- Joins the idler sides of the two servos in a robot's thigh, and anchors their leads.
- 3,000 a year, used in dry rooms.
- Datum: lift axis at the servo's cover face; x toward the knee, z up, mm.
- Servo cases: x = -10 to 30 and 45 to 85, z = ±10. M2 threads in their faces at x = 14, 27, 48 and 61, each at z = ±7.
- Idler discs, 19 across, turn about x = 0 and x = 75. Their inner faces come as near as 2.1 to the cover face.
- Two flat leads, 1.4 thick, run along under the lower edge. A 2.5 wide cable tie must hold them between the servos.
- Load: a share of the 1.96 N·m stall torque of either servo.

Both covers lie in one plane, so the part is a flat laser-cut plate. In 1.52 mm 5052 it takes the torque in its own plane: even the full 1.96 N·m gives only about 30 MPa across a pair of screw holes.

It is 54 mm long and ends 10.5 mm from each axis, 1 mm outside the edge of the discs. That leaves 2.3 mm of metal beyond the outer screw holes. The height equals the cases' 20 mm, so nothing stands out above or below.

All eight threads are used, through 2.4 mm clearance holes.

The tie goes through a 3 mm hole at x = 37.5, in the gap between the two tails, where it can pass behind the plate. The hole lies about 4 mm above the lower edge, so the loop draws the leads up against that edge.

The model, in build123d:

```python
"""Thigh plate. Lies flat on the covers of both servos; its y points down and its z away from them.
The origin is the plate's middle on the cover faces, at x = 37.5 from the lift axis."""

from build123d import *

THICK, THIN = 1.9, 1.52  # stock gauges for 2 and 1.5
M2_CLEAR = 2.4
CORNER_R = 1.5
THIGH_L = 75
SERVO_W = 20
SERVO_H = 40
COVER_HOLES = [(-14, -7), (-14, 7), (-27, -7), (-27, 7)]
IDLER_SIDE_L = 54
LEAD_D = 1.4  # thickness of a flat AWG 24 lead, 4 wide
TIE_T = 1
TIE_HOLE = 3
TIE_LOOP = (5, THICK + 3 * LEAD_D)  # inside, drawn tight
FLIP = Rot(180, 0, 0)
CASE_HALF = SERVO_H / 2
THIGH_TIE = Pos(THIGH_L / 2, CASE_HALF + THIN - TIE_LOOP[0] / 2, TIE_LOOP[1] - SERVO_W / 2 - 2 * LEAD_D) * FLIP

with BuildPart() as plate:
    with BuildSketch():
        RectangleRounded(IDLER_SIDE_L, SERVO_W, CORNER_R)
        with Locations(*[(way * (THIGH_L / 2 + x), y) for x, y in COVER_HOLES for way in (-1, 1)]):
            Circle(M2_CLEAR / 2, mode=Mode.SUBTRACT)
        with Locations((0, -THIGH_TIE.position.Z - TIE_T / 2)):
            Circle(TIE_HOLE / 2, mode=Mode.SUBTRACT)
    extrude(amount=THIN)

result = plate.part
```
